- Side plate of a teaching robot's upper arm. Pupils should see the rods that move behind it.
- Datum: shoulder axis; x to the elbow, y to the arm's rear.
- Shoulder (0, 0): flanged bearing 15 × 21 × 4, flange Ø23 × 0.8 on the inner face.
- Elbow axle: M3 screw at (143, 0).
- Spacer, 8 deep in y: 2.9 mm tapping screws at (44, 0) and (112, 0).
- Rear cover: M3 posts at (32, 52), (93, 52) and (127, 52); its deck lies at y 56, from x 20 to 144.
- Inside, the forearm's tail, 6 mm in radius, circles the elbow at 36 mm, from 33° to 143° off the x axis. Cover it where possible.
- In front, the turret's sill allows 10 mm ahead of the axis at x 56.
- Load: up to 230 N along the line of pivots.
- Indoors; 100 a year.

The load runs along the pivots, so the metal belongs there, and the middle can be open for the pupils. I laser-cut the plate from 2 mm 5052 sheet, with a window 21.5 mm wide.

The strip in front of the window is 14.25 mm wide and has the spacer's screw holes in it. There 230 N on (14.25 − 3.1) × 2 mm gives 10 MPa, and about twice that with bending. The front edge lies 4 mm ahead of the axis, level with the spacer and well clear of the sill.

Round the elbow the plate swells to a head of 31.5 mm radius, which hides the tail over most of its swing. The rear edge stops at y 55.5, just under the cover's deck.

The bearing's seat is reamed to 20.99 mm for a light press, with a lead-in on the inner face where the flange lands. All screw holes are 3.1 mm, drilled in a jig, so that they place the arm's parts closely. Tumbling and anodising finish it.

CAD program (OpenSCAD, mm):

```openscad
// Near upper plate.

$fn = 96;

LINK = 143;  // upper arm, forearm and all three rods
PIVOT_HOLE = 3.1;
BEARING_PRESS = 0.01;
LEAD = 0.3;  // lead-in chamfers
PLATE_T = 2;
SHOULDER_BEARING = [15, 21, 4];
SHOULDER_SEAT = SHOULDER_BEARING[1] - BEARING_PRESS;
UPPER_FRONT = -4;
UPPER_BACK = 55.5;
UPPER_BOSS = 16;
UPPER_HEAD = [149.5, 16.5];
UPPER_HEAD_R = 31.5;
UPPER_WINDOW = [30, 105, 21];
WINDOW_W = 21.5;
UPPER_SPACER = [44, 112];
STANDOFFS = [[32, 52], [93, 52], [127, 52]];
COVER_X = [20, 144];
COVER_SKIRT = 47;
CORNER_R = 6;
TOE_R = 2;
eps = 0.01;

function polar(r, angle, start = [0, 0]) = start + r * [cos(angle), sin(angle)];

// The end, on circle b, of the line from point a that touches it on the right of the way from a to b.
function tangent(a, b, rb) =
    polar(rb, atan2(b.y - a.y, b.x - a.x) - acos(-rb / norm(b - a)), b);

// The arc that rounds the outer corner p between a and b, counterclockwise.
function rounded(a, p, b, r, steps = 24) =
    let (
        u = (a - p) / norm(a - p),
        v = (b - p) / norm(b - p),
        half = acos(u * v) / 2,
        centre = p + (u + v) / norm(u + v) * r / sin(half),
        start = atan2(u.x, -u.y)
    )
    [for (i = [0 : steps]) polar(r, start + (180 - 2 * half) * i / steps, centre)];

// Fills the inner corner between the front edge and a circle; side is -1 for its left, 1 for its right.
module front_fillet(centre, r, side) {
    y = UPPER_FRONT - CORNER_R;
    x = centre.x + side * sqrt(pow(r + CORNER_R, 2) - pow(centre.y - y, 2));
    difference() {
        polygon([centre, [x, y], [x, centre.y]]);
        translate([x, y]) circle(CORNER_R);
    }
}

module window_slot(x0, x1, y) {
    hull()
        for (x = [x0, x1])
            translate([x, y]) circle(d = WINDOW_W);
}

module upper_outline() {
    heel = [COVER_X[0] + 2, UPPER_BACK];
    toe = [COVER_X[1] - 2, UPPER_BACK];
    side = [toe.x + 5, COVER_SKIRT - 4];
    boss_end = tangent(heel, [0, 0], UPPER_BOSS);

    polygon([
        [0, UPPER_FRONT],
        [toe.x, UPPER_FRONT],
        side,
        each rounded(side, toe, heel, TOE_R),
        each rounded(toe, heel, boss_end, CORNER_R),
        boss_end
    ]);
    circle(UPPER_BOSS, $fn = 192);
    translate(UPPER_HEAD) circle(UPPER_HEAD_R, $fn = 192);
    front_fillet([0, 0], UPPER_BOSS, 1);
    front_fillet(UPPER_HEAD, UPPER_HEAD_R, -1);
}

module upper_plate(shoulder_d) {
    linear_extrude(PLATE_T)
        difference() {
            upper_outline();
            window_slot(UPPER_WINDOW[0], UPPER_WINDOW[1], UPPER_WINDOW[2]);
            circle(d = shoulder_d);
            for (p = [[LINK, 0], each [for (x = UPPER_SPACER) [x, 0]], each STANDOFFS])
                translate(p) circle(d = PIVOT_HOLE);
        }
}

difference() {
    upper_plate(SHOULDER_SEAT);
    translate([0, 0, PLATE_T - LEAD - eps])
        cylinder(h = LEAD + 2 * eps, r1 = SHOULDER_SEAT / 2 - eps, r2 = SHOULDER_SEAT / 2 + LEAD + eps);
}
```
